In a robot's spot welding gun, an actuator's ram closes the moving arm through a short link.

- Pins: 16 mm diameter at both ends, 198.3 mm apart. They must sit tight in the link and turn in the other parts.
- Ram end: a flat eye 25.4 mm thick, reaching 15 mm past its pin; the ram's 36 mm round body begins 24 mm behind the pin.
- Arm end: an ear 25.4 mm thick, with a 1 mm bush flange on each face, reaching 24 mm past its pin towards the link. The arm carries weld current and may touch only its insulating bushes.
- The link swings from 15° above the ram's line to 5° below it.
- Side plates stand 64 mm either side of the middle plane.
- Push: 9 kN at every weld.
- Low moving mass; weld spatter.
- 400 a year.

Both neighbours are flat eyes, so the link is a bar forked at both ends, which loads each pin evenly from two sides. It is milled from 7075-T6: strong for its weight, and cheaper at 400 a year than a forging die.

The bar is 44 mm wide and 36 mm high, with round ends. An 18 mm end radius stays 6 mm clear of the ram's round body.

The slots differ. The ram's is 26 mm wide. The arm's is 28 mm, because the bush flanges bring the ear to 27.4 mm; each side then has 0.3 mm and the link touches no live metal. Both slots run 40 mm in from the pin, well past the 24 mm ear, with 7 mm corners that a cutter leaves anyway.

The thinner cheeks are 8 mm. Pin pressure is 9,000 / (2 × 8 × 16) = 35 MPa. Beside the hole, two cheeks of 8 x 20 mm would see 28 MPa. Both are low for an alloy that must last millions of welds.

CAD program (build123d, mm):

```python
"""Gun link."""

from collections import namedtuple
from build123d import *

PEDESTAL_H = 580
J2_OUT, J2_UP = 312, 670
LOWER_ARM = 1075
ELBOW_UP = 225
FOREARM = 1280
FLANGE_OUT = 235
CENTRE = (0, 0)
BASE = Pos(0, 0, PEDESTAL_H)
SHOULDER = BASE * Pos(J2_OUT, 0, J2_UP)
ELBOW = SHOULDER * Pos(0, 0, LOWER_ARM)
TUBE = ELBOW * Pos(0, 0, ELBOW_UP)
WRIST = TUBE * Pos(FOREARM, 0, 0)
GUN = WRIST * Pos(FLANGE_OUT, 0, 0)
Ring = namedtuple("Ring", "code bore outer width")  # bearings and seals
LINK_BUSH = Ring("ISO 3547", 16, 18, 12)
LINK_BUSH_FLANGE = (24, 1)
PIVOT_AT = (532, -72)
OPEN = 14
PIVOT = GUN * Pos(PIVOT_AT[0], 0, PIVOT_AT[1])
JAW = PIVOT * Rot(0, -OPEN, 0)
RIB_T = 25.4
EAR_AT, ROD_Z, ROD_PIN_X, LINK_W, LINK_H, LINK_SLOT = (190, 384), 295, 432, 44, 36, 40  # shut, the link lies within 5 degrees of the ram


def spot(axis, at, point):
    """The point (u, v) of a plane across an axis."""
    u, v = point
    return {"X": (at, u, v), "Y": (u, at, v), "Z": (u, v, at)}[axis]


def across(axis, at):
    return {"X": Plane.YZ.offset(at), "Y": Plane.XZ.offset(-at), "Z": Plane.XY.offset(at)}[axis]


def outline(corners):
    """A polygon of corners (u, v) or (u, v, radius)."""
    points = [c[:2] for c in corners]
    if sum(a[0] * b[1] - b[0] * a[1] for a, b in zip(points, points[1:] + points[:1])) < 0:
        points.reverse()
    with BuildSketch() as sketch:
        Polygon(*points, align=None)
        for u, v, radius in (c for c in corners if len(c) == 3 and c[2]):
            fillet(sketch.vertices().sort_by_distance((u, v, 0))[0], radius)
    return sketch.sketch


def oblong(u0, u1, v0, v1, radius=0):
    return outline([(u0, v0, radius), (u1, v0, radius), (u1, v1, radius), (u0, v1, radius)])


def centred(width, height, radius, centre=CENTRE):
    u, v = centre
    return oblong(u - width / 2, u + width / 2, v - height / 2, v + height / 2, radius)


def discs(d, *centres):
    with BuildSketch() as sketch:
        with Locations(*(centres or [CENTRE])):
            Circle(d / 2)
    return sketch.sketch


def slots(length, width, *centres, turn=0):
    with BuildSketch() as sketch:
        with Locations(*(centres or [CENTRE])):
            SlotOverall(length, width, rotation=turn)
    return sketch.sketch


def pad(sketch, axis, start, end, draft=0, mode=Mode.ADD):
    """Extrudes a sketch along an axis; with draft it narrows toward the end."""
    way = Vector(spot(axis, 1 if end > start else -1, CENTRE))
    faces = [face if face.normal_at().dot(way) > 0 else -face for face in (across(axis, start) * sketch).faces()]
    extrude(faces, abs(end - start), dir=way, taper=draft, mode=mode)


def cut(sketch, axis, start, end, draft=0):
    pad(sketch, axis, start, end, draft, Mode.SUBTRACT)


EAR_PIN = (JAW * Pos(EAR_AT[0], 0, EAR_AT[1])).position
ROD_PIN = (GUN * Pos(ROD_PIN_X, 0, ROD_Z)).position
LINK_L = (EAR_PIN - ROD_PIN).length

with BuildPart() as part:
    pad(slots(LINK_L + LINK_H, LINK_H, (LINK_L / 2, 0)), "Z", -LINK_W / 2, LINK_W / 2)
    for x, width in ((0, RIB_T), (LINK_L, RIB_T + 2 * LINK_BUSH_FLANGE[1])):
        cut(centred(2 * LINK_SLOT, width + 0.6, 7, (x, 0)), "Y", -LINK_W, LINK_W)
    cut(discs(LINK_BUSH.bore, (0, 0), (LINK_L, 0)), "Z", -LINK_W, LINK_W)

result = part.part
```
